Four 1.6 kg plug-in power modules slide into a rack shelf; this part closes its tray from above. 3,000 a year, dry indoor air. Datum: middle of the tray's front lower edge; y rearward, z up, mm.

- Tray: inside x ±220.5, depth 345, floor top z 1, corner radius 1. Next shelf: z 44.45.
- M4 side screws from outside: y 166/183/200 at z 12 and 31; y 17/32/308/323 at z 8.
- Partitions, 1.5 thick, x 0/±109, top z 42.65; 12 mm tabs at y 22/102/182/262 continue to z 44.2 for staking.
- Modules: centres x ±54.5/±163.5, top z 42, rear y 286. Guide outermost flanks at x ±217.25. Limit lift to 0.3 at 40 right of centre, y 22.
- Inverted module: its contact (5 to 11 right of centre, z 26 to 28, tip y 299) must stop before y 288. Upright parts there stay below z 22.
- Board screws at x ±109/±200, y 320 are driven from above.

The lid has to locate modules as well as cover them, so I form the guides in the sheet itself: 1 mm galvanised steel, punched, ribbed and bent.

- The legs fit inside the tray and end at z 2.5, 0.5 mm above its corner radius.
- Twenty drawn collars give the M4 screws 2.1 mm of thread, three turns. They reach in to x ±218.4.
- A rib 2.25 mm high and 260 mm long on each leg reaches x ±217.25, so modules slide clear of the collars.
- A 0.4 mm dimple over each module leaves 0.25 mm of lift.
- Behind each bay a 24 mm wide tab hangs down to z 24. Its front face at y 287 stops an inverted contact 1 mm short of the limit, and upright parts pass at least 2 mm below it.
- Behind y 286 the top is cut away over 416 mm, which leaves the board screws open to a driver.
- Slots of 1.7 x 12.2 mm give the partition tabs 0.1 mm a side before staking.

The model, in FreeCAD:

```python
"""Shelf lid."""

import math

import FreeCAD as App
import Part
from FreeCAD import Vector

U = 44.45
HALF = 221.5
THIN = 1.0
SHEET = 1.5
SIDES = (-1, 1)
COLLAR = {THIN: 1.1, SHEET: 1.3}
BAY = 109
BAYS_X = [BAY * (i - 1.5) for i in range(4)]
PARTITIONS_X = (-BAY, 0, BAY)
TAB = 12
TABS_Y = range(22, 263, 80)
ROW_GAP, SHELF_D, LID_D = 0.8, 345, 286
SHELF_H = U - ROW_GAP
RIB_L, RIB_W, RIB_Y, RIB_H = 260, 3, 142, HALF - 2 * THIN - (2 * BAY - SHEET / 2)  # guide of the outer bays
DIMPLE, DIMPLE_AT, DIMPLE_H = (6, 20), (40, 22), 0.4  # in the lid, keeps a module's latch down in its slot
BAY_KEY_X, BAY_KEY_W, BAY_KEY_Z = 8, 24, 24  # a tab of the lid, stops the card of a module that is upside down
BOARD_HALF = 206
CASE_H = 41
FAN_Z = THIN + CASE_H / 2
EAR_COLUMNS = (166, 183, 200)
FRONT_COLUMNS = (17, 32)
REAR_COLUMNS = (308, 323)
TIE_Z = 8


def grid(us, vs):
    return [(u, v) for u in us for v in vs]


EAR_SHELF = grid(EAR_COLUMNS, (12, 31))
FRONT_SHELF = grid(FRONT_COLUMNS, [TIE_Z])
REAR_SHELF = grid(REAR_COLUMNS, [TIE_Z])
SHELF_HOLES = EAR_SHELF + FRONT_SHELF + REAR_SHELF


def collars(body, side, points, thread, t):
    """Drawn and tapped collars, rising from the face."""
    inward = Vector(-side, 0, 0)
    rings = [
        Part.makeCylinder((thread + t) / 2, COLLAR[t], Vector(side * leg, y, z), inward)
        for y, z in points
    ]
    bores = [
        Part.makeCylinder(thread / 2, t + COLLAR[t], Vector(side * (leg + t), y, z), inward)
        for y, z in points
    ]
    return body.fuse(rings).cut(bores)


def emboss(body, origin, normal, width, length, height):
    """A rib or dimple in thin sheet, rising from the face."""
    w, d = width + 2 * height, length + 2 * height
    root = THIN / 2  # sunk into the sheet, below the sloped flanks
    rise = Part.makeBox(w, d, root + height, Vector(-w / 2, -d / 2, -root))
    rise = rise.makeFillet(1 + height, [e for e in rise.Edges if e.BoundBox.ZLength > height])
    rise = rise.makeChamfer(height, [e for e in rise.Edges if e.BoundBox.ZMin > height / 2])
    rise.Placement = App.Placement(origin, App.Rotation(Vector(0, 0, 1), normal))
    return body.fuse(rise).cut(rise.translated(normal * -THIN))


def bay_key(x):
    """A bend and its leg, down from the rear edge of the lid."""
    r, bend_z, c = THIN, SHELF_H - 2 * THIN, math.sqrt(0.5)
    x0 = x + BAY_KEY_X - BAY_KEY_W / 2
    outer_top = Vector(x0, LID_D, SHELF_H)
    outer_mid = Vector(x0, LID_D + (r + THIN) * c, bend_z + (r + THIN) * c)
    outer_end = Vector(x0, LID_D + r + THIN, bend_z)
    outer_tip = Vector(x0, LID_D + r + THIN, BAY_KEY_Z)
    inner_tip = Vector(x0, LID_D + r, BAY_KEY_Z)
    inner_end = Vector(x0, LID_D + r, bend_z)
    inner_mid = Vector(x0, LID_D + r * c, bend_z + r * c)
    inner_top = Vector(x0, LID_D, bend_z + r)
    profile = Part.Wire([
        Part.Arc(outer_top, outer_mid, outer_end).toShape(),
        Part.LineSegment(outer_end, outer_tip).toShape(),
        Part.LineSegment(outer_tip, inner_tip).toShape(),
        Part.LineSegment(inner_tip, inner_end).toShape(),
        Part.Arc(inner_end, inner_mid, inner_top).toShape(),
        Part.LineSegment(inner_top, outer_top).toShape(),
    ])
    return Part.Face(profile).extrude(Vector(BAY_KEY_W, 0, 0))


def rounded_block(half, top, radius):
    """A block as deep as the shelf, with its two long top edges rounded."""
    block = Part.makeBox(2 * half, SHELF_D, top - 2.5, Vector(-half, 0, 2.5))
    edges = [
        e for e in block.Edges
        if e.BoundBox.ZMin > top - 0.1 and e.BoundBox.YLength > SHELF_D / 2
    ]
    return block.makeFillet(radius, edges)


leg = HALF - 2 * THIN

# the folded sheet
inside = rounded_block(leg, SHELF_H - THIN, THIN)
lid = rounded_block(leg + THIN, SHELF_H, 2 * THIN).cut(inside)
lid = lid.cut(
    Part.makeBox(2 * (BOARD_HALF + 2), SHELF_D - LID_D, SHELF_H, Vector(-(BOARD_HALF + 2), LID_D, 0))
)

# slots for the tabs of the partitions
slot_w, slot_l = SHEET + 0.2, TAB + 0.2
lid = lid.cut([
    Part.makeBox(slot_w, slot_l, THIN, Vector(x - slot_w / 2, y - slot_l / 2, SHELF_H - THIN))
    for x, y in grid(PARTITIONS_X, TABS_Y)
])

for s in SIDES:
    lid = collars(lid, s, SHELF_HOLES, 4, THIN)
    lid = emboss(lid, Vector(s * leg, RIB_Y, FAN_Z), Vector(-s, 0, 0), RIB_W, RIB_L, RIB_H)

for x in BAYS_X:
    underside = Vector(x + DIMPLE_AT[0], DIMPLE_AT[1], SHELF_H - THIN)
    lid = emboss(lid, underside, Vector(0, 0, -1), *DIMPLE, DIMPLE_H)
    lid = lid.fuse(bay_key(x))

result = lid.removeSplitter()
Part.show(result)
```
